A benchtop water purifier needs a removable cover for its right side, 2,000 a year, that lifts straight up once the lid is off and stands splashes and wiping with 70% ethanol. With heights from the bench and depths from the front post's front face, it closes the space between two posts whose outer faces lie at depths 0 and 202 mm; it stands in a tray with its floor at 9 mm and its rim at 20 mm, under a lid with its underside at 395 mm and its rim at 381 mm, and their side walls stand 2.6 and 3.2 mm outside the posts' side faces. The tray's front and rear walls lie against the posts' outer faces, and its floor meets them in bends of 1 mm inner radius. In front of the front post, the door's edge is 3 mm away, and a 12 mm magnet at height 262 mm comes within 6.4 mm of the post's outer side.

Tray and lid already overlap the cover's ends, so they can hold it without any screw. It is 1 mm DC01 steel, laser-cut, folded and powder-coated, and weighs about 0.64 kg (82 cm³ x 7.85 g/cm³), easy to lift with one hand.

The flat sheet is 384 mm high. Its lower 11 mm stand inside the tray and its upper 12 mm inside the lid, which keep it from falling outwards. Two folded lips pass round the posts and locate it front to back. They run only from 20.6 to 380.4 mm, so they clear both rims by 0.6 mm if the sheet stands on the tray's floor. So that it can, both lower corners are cut off by 2 mm at 45°: the sheet's edges stand 0.4 mm from the tray's front and rear walls, where the bends have already risen 0.2 mm. On square corners the panel would ride up by that much, which would leave 0.4 mm under the lid's rim, and less once painted. The cut clears the 1 mm bends even with the panel pushed against either wall.

The same 0.6 mm lies between panel and posts; a 70 µm coat on each facing surface still leaves 0.46 mm to slide in. The lips are 6 mm deep and end 2 mm short of the magnet, or 1.4 mm with the panel pushed against the posts. Lips of more than 7.4 mm could then get under it and keep the door from closing.

The model, in build123d:

```python
"""Side panel. It stands in the base, and its lips pass round the posts; base and lid trap its ends.

z = 0 is the bench, y = 0 lies 1 mm in front of the front post's front face, and x = 0 is the cabinet's middle.
"""

from build123d import *

X = Vector(1, 0, 0)
Y = Vector(0, 1, 0)
UP = (Align.CENTER, Align.CENTER, Align.MIN)
CUT, SIDES = Mode.SUBTRACT, (-1, 1)
WIDTH, DEPTH, HEIGHT, FOOT_H = 250, 204, 396, 8
SHEET = 1
BEND = 2
PLAY = 0.6
BASE_H = 12
LID_H = 15
SIDE_LIP = 6  # ends clear of the door's magnet, wherever the panel stands in its play
CORNER_CUT = 2  # clears the bends in the tray, so the panel stands on its floor
FLOOR = FOOT_H + SHEET
LEFT = 2 * SHEET - WIDTH / 2
POST = -LEFT - SHEET - PLAY  # the posts' side faces; the panel is drawn PLAY outside them
PANEL_TOP = HEIGHT - SHEET - BEND


def flange(middle, out, up, length, height, wing=0, t=SHEET):
    """A bend of inner radius t and its leg, on a sheet's outer edge; wings lengthen the leg to close a corner."""
    section = Plane(middle, out, out.cross(up))
    with BuildPart() as part:
        with BuildSketch(section):
            with Locations((0, 2 * t)):
                Circle(2 * t)
                Circle(t, mode=CUT)
            Rectangle(2 * t, 2 * t, align=Align.MIN, mode=Mode.INTERSECT)
        extrude(amount=length / 2, both=True)
        with BuildSketch(section), Locations((t, 2 * t)):
            Rectangle(t, height - 2 * t, align=Align.MIN)
        extrude(amount=length / 2 + wing, both=True)
    return part.part


outside, width = POST + PLAY + SHEET, DEPTH + 2 * PLAY - 2 * BEND
low, high = FOOT_H + BASE_H + PLAY, HEIGHT - LID_H - PLAY
with BuildPart() as side:
    with Locations((outside - SHEET / 2, DEPTH / 2, FLOOR)):
        Box(SHEET, width, PANEL_TOP - FLOOR, align=UP)
    chamfer(side.edges().filter_by(Axis.X).group_by(Axis.Z)[0], CORNER_CUT)
    for s in SIDES:
        add(flange((outside, (DEPTH + s * width) / 2, (low + high) / 2), Y * s, -X, high - low, SIDE_LIP))

result = side.part
```
